This part joins a robot finger to its two-axis knuckle. Datum: where the flexion axis (Y) crosses the spread axis (Z); X runs to the fingertip.
- Spread pin: 2.5 mm, z -4.2 to 7.8. It also carries a cross with flats at z ±2.0 and, above that, a toothed sector whose shim seats at z 5.7. The sector's two lugs, 5.03 mm apart, rise to z 6.9 and drive this part.
- Gears on both sides leave 2.7 mm each way from the middle, 3.4 mm out from Y. The part swings ±20° between them. Outside the gears stand fixed cheeks, from y ±7 to ±10, rounded at 9.1 mm about Y.
- Finger frame: face at x 14.2, 12 mm bore, four M1.6 threads at y ±4.4, z ±6.2. A motor's 10.4 mm end cap starts at x 14.4; its flat lead leaves the cap's side at y 0 and rises at x 14.9, in a notch 3.2 mm wide in the frame's face.
- A fixed stop, 3 mm wide, must be met when the finger is bent back 11°, at any spread. Its face then lies 4 mm behind the pin, from z 6.1 up.
- A 1 mm harness passes at y -2.4, z 8.35, in a slit nylon bush of 1.1 x 1.6 x 2.7 mm.
- The next knuckle is 20.5 mm away; the finger must swing past it.

Peak load is 1.9 N m, bending or sideways. We need 1,600 a year.

The sideways 1.9 N m decides the section, and the gears decide how wide it may be. I mill it from 7075-T6 and anodise it.

A tongue 3.2 mm wide passes between the gears at 20° of spread. It splits into two eyes round cross and sector. The upper arm is 5 mm wide, to fill the sector's lugs, and 2.1 mm thick. Taking the whole sideways load alone it sees 1.9 / 8.75e-9 = 217 MPa, under half of yield.

The pin's hole is reamed to 2.49 mm for a light press. The heel is round about the pin at 4 mm, so it meets the stop alike at every spread.

In front, an 11.96 mm spigot centres the frame, and its 10.8 mm bore clears the motor's cap. Screw heads sink into the band from behind. The band is waisted to about 12.5 mm and its rear corners slope at 20°, so it clears its own cheeks and the next knuckle. A slot lets the harness in from above.

The model, in FreeCAD:

```python
"""Yoke."""

import math
import FreeCAD as App
import Part
from FreeCAD import Vector

SPREAD = (-20, 20)
MOTOR_D = 12
SLIP = 0.02
LIGHT_PRESS = 0.01
LEAD_IN, SEAT_LEAD = 0.3, 0.2  # the second where a wall is thin
PIN = (2.5, 12)
CROSS_FLAT = 2
SECTOR_BACK = 5.7
ARM_HALF, ARM_TOP, TONGUE_HALF, TONGUE_BOTTOM, TONGUE_EYE, CLEVIS_DEPTH = 2.5, 7.8, 1.6, -4.2, 2.4, 5.2
END_PLAY = 0.06
HEEL = 4
LEAD_NOTCH = 1.6
YOKE_REAR, YOKE_FRONT, FULL = 11.5, 14.2, 4.2
YOKE_SPIGOT = 0.9
SPIGOT_WALL = 0.6
WAIST = ((YOKE_REAR - 1, 6.25), (13.2, 6.25), (19, 7), (20.3, 10.4))  # X and half width of a finger's root, which swings past the next knuckle
FIRST = (9.5, -9.3, 10)
SCREWS = (4.4, 6.2)
BUSH = (1.1, 1.6, 2.7)
CLEAR = 1.8
X, Y, Z = Vector(1, 0, 0), Vector(0, 1, 0), Vector(0, 0, 1)


def block(x, y, z):
    """A box between pairs of coordinates."""
    return Part.makeBox(x[1] - x[0], y[1] - y[0], z[1] - z[0], Vector(x[0], y[0], z[0]))


def prism(points, way, start, end):
    """Extrudes an outline drawn as seen along Y (x, z) or Z (x, y) from start to end."""
    corners = [Vector(a, start, b) if way == Y else Vector(a, b, start) for a, b in points]
    return Part.Face(Part.makePolygon(corners + corners[:1])).extrude(way * (end - start))


def bore(at, way, d, depth):
    return Part.makeCylinder(d / 2, depth, Vector(*at), way)


def oval_points(y0, y1, z0, z1, n, count):
    """Evenly spaced points of a superellipse (n: 2 an ellipse, 6 nearly square)."""
    def power(v):
        return math.copysign(abs(round(v, 12)) ** (2 / n), v)

    turns = [math.pi * (1 + k / 400) for k in range(801)]
    fine = [((y0 + y1) / 2 + (y1 - y0) / 2 * power(math.cos(t)), (z0 + z1) / 2 + (z1 - z0) / 2 * power(math.sin(t))) for t in turns]
    run = [0]
    for a, b in zip(fine, fine[1:]):
        run.append(run[-1] + math.dist(a, b))
    points, i = [], 0
    for k in range(count):
        s = run[-1] * k / count
        while run[i + 1] <= s:
            i += 1
        f = (s - run[i]) / (run[i + 1] - run[i])
        points.append(tuple(a + (b - a) * f for a, b in zip(fine[i], fine[i + 1])))
    return points


def oval(x, y0, y1, z0, z1, n):
    curve = Part.BSplineCurve()
    curve.interpolate(Points=[Vector(x, y, z) for y, z in oval_points(y0, y1, z0, z1, n, 40)], PeriodicFlag=True)
    return Part.Face(Part.Wire([curve.toShape()]))


def clevis(end):
    """The tongue that reaches between the side gears and takes cross and sector on one pin."""
    arm = block((0, end), (-ARM_HALF, ARM_HALF), (SECTOR_BACK, ARM_TOP))
    tongue = Part.makeCylinder(TONGUE_EYE, SECTOR_BACK - TONGUE_BOTTOM, Vector(0, 0, TONGUE_BOTTOM))
    tongue = tongue.fuse(block((0, end), (-TONGUE_HALF, TONGUE_HALF), (TONGUE_BOTTOM, SECTOR_BACK)))
    low, mouth = -CROSS_FLAT - END_PLAY / 2, -TONGUE_EYE
    floor = CLEVIS_DEPTH + 0.5
    gap = block((-10, floor), (-5, 5), (low, SECTOR_BACK))
    gap = gap.makeFillet(1.1, [e for e in gap.Edges if e.CenterOfMass.x > floor - 0.01 and abs(e.CenterOfMass.y) < 0.01])
    tongue = tongue.cut(gap)
    tongue = tongue.cut(prism([(mouth + LEAD_IN, low), (mouth - 1, low), (mouth - 1, low - LEAD_IN - 1)], Y, -5, 5))
    return arm.fuse(tongue)


def clevis_hole():
    """A light press, under which the thin lower eye stays elastic; wicking compound then locks the pin in the upper eye."""
    r = (PIN[0] - LIGHT_PRESS) / 2
    outline = [(0, 0), (r + SEAT_LEAD, 0), (r, SEAT_LEAD), (r, PIN[1]), (0, PIN[1]), (0, 0)]
    face = Part.Face(Part.makePolygon([Vector(x, 0, TONGUE_BOTTOM + z) for x, z in outline]))
    return face.revolve(Vector(0, 0, 0), Z, 360)


YOKE_SEAT, YOKE_CABLE = 13.2, (-2.4, 8.35)  # under the screw heads; Y, Z of the harness


def yoke_holes():
    holes = []
    for y in (SCREWS[0], -SCREWS[0]):
        for z in (SCREWS[1], -SCREWS[1]):
            holes.append(bore((YOKE_FRONT, y, z), -X, CLEAR, 1.6))
            holes.append(bore((YOKE_REAR, y, z), X, 3.1, YOKE_SEAT - YOKE_REAR))
    holes.append(bore((YOKE_FRONT + YOKE_SPIGOT, 0, 0), -X, MOTOR_D - 2 * SPIGOT_WALL, YOKE_SPIGOT + 0.2))  # room behind the gearmotor
    holes.append(bore((YOKE_FRONT, *YOKE_CABLE), -X, *BUSH[1:]))
    return holes + [clevis_hole()]


def waist():
    """All that lies beside a finger's root."""
    return [prism([(x, s * y) for x, y in (*WAIST, (WAIST[0][0], WAIST[-1][1]))], Z, -12, 12) for s in (1, -1)]


half, bottom, top = FIRST
edge = YOKE_REAR + (half + 0.5 - 4.2) * math.tan(math.radians(SPREAD[1]))

heel = Part.makeCylinder(HEEL, ARM_TOP - SECTOR_BACK, Vector(0, 0, SECTOR_BACK))
heel = heel.common(block((-2 * HEEL, 0), (-ARM_HALF, ARM_HALF), (0, top)))

yoke = oval(YOKE_REAR, -half, half, bottom, top, FULL).extrude(X * (YOKE_FRONT - YOKE_REAR))
for s in (1, -1):
    yoke = yoke.cut(prism([(YOKE_REAR, s * 4.2), (edge, s * (half + 0.5)), (YOKE_REAR, s * (half + 0.5))], Z, bottom - 1, top + 1))
for side in waist():
    yoke = yoke.cut(side)

spigot = bore((YOKE_FRONT, 0, 0), X, MOTOR_D - 2 * SLIP, YOKE_SPIGOT)
spigot = spigot.cut(block((YOKE_FRONT, 20), (-LEAD_NOTCH, LEAD_NOTCH), (0, top)))
yoke = yoke.fuse(spigot)

slot = BUSH[0] / 2
yoke = yoke.cut(block((YOKE_REAR, YOKE_FRONT), (YOKE_CABLE[0] - slot, YOKE_CABLE[0] + slot), (YOKE_CABLE[1], top + 1)))

yoke = yoke.fuse(clevis(YOKE_REAR)).fuse(heel).removeSplitter()
for hole in yoke_holes():
    yoke = yoke.cut(hole)

result = yoke.removeSplitter()
Part.show(result)
```
